400 a year of a single striker: it sits under a robot's turning body and pushes a sliding rider when the axis passes the end of its turn.

Take the boss face under the body as datum. Above it is a bore of 60 mm, 65 mm deep. Above the bore's floor are 20 mm of iron with a 13.5 mm hole in the middle, open to the top.

Below the face, the rider's top is 4 mm down and its flank continues well past your piece. The striker also sweeps over polyurethane rings whose tops are 38 mm down, and must not touch them.

The push is sideways, up to 150 kN in an overrun, from either side. The striker must not loosen or bend, and a fitter must be able to get it out again from below.

The striker can hang at most 38 mm. I make it 33 mm, which leaves 5 mm over the rings and, above its 2 mm chamfer, 27 mm of contact on the rider.

The push then acts about 17.5 mm under the face. It bends the 59 mm head with 150 × 17.5 = 2,630 N m, or 130 MPa. Even at the very tip it would be 245 MPa. Tempered 42CrMo4 bar takes that without further heat treatment, and a round piece needs only a lathe.

The shank is 60.03 mm, a light press in the 60 mm bore over nearly its full depth, so the side load goes straight into the boss. The head is 1 mm smaller.

An M12 thread in the top takes a screw through the body, which keeps the dog from working down. A second M12 thread in the lower end is for a puller. The surface is blackened.

CAD program (CadQuery, mm):

```python
"""Stop dog."""

import cadquery as cq

PITCH = {12: 1.75}

DOG = 60
DOG_HOLE = 65
DOG_DROP = 33
DOG_PROFILE = [
    (0, -DOG_DROP),
    ((DOG - 1) / 2 - 2, -DOG_DROP),
    ((DOG - 1) / 2, -DOG_DROP + 2),
    ((DOG - 1) / 2, 0),
    ((DOG + 0.03) / 2, 2),
    ((DOG + 0.03) / 2, DOG_HOLE - 1),
    ((DOG + 0.03) / 2 - 1, DOG_HOLE),
    (0, DOG_HOLE),
]


def tapped(d, depth):
    """The cutter for a tapped hole that goes down from the origin."""
    drill = d - PITCH[d]
    full = depth + 3 * PITCH[d]
    return (
        cq.Workplane("XZ")
        .polyline([
            (0, 0.5),
            (d / 2, 0.5),
            (d / 2, -depth),
            (drill / 2, -depth),
            (drill / 2, -full),
            (0, -full - 0.3 * drill),
        ])
        .close()
        .revolve(360, (0, 0, 0), (0, 1, 0))
    )


piece = cq.Workplane("XZ").polyline(DOG_PROFILE).close().revolve(360, (0, 0, 0), (0, 1, 0))

# for its screw and for a puller
piece = piece.cut(tapped(12, 24).translate((0, 0, DOG_HOLE)))
piece = piece.cut(tapped(12, 16).rotate((0, 0, 0), (1, 0, 0), 180).translate((0, 0, -DOG_DROP)))

result = piece
```
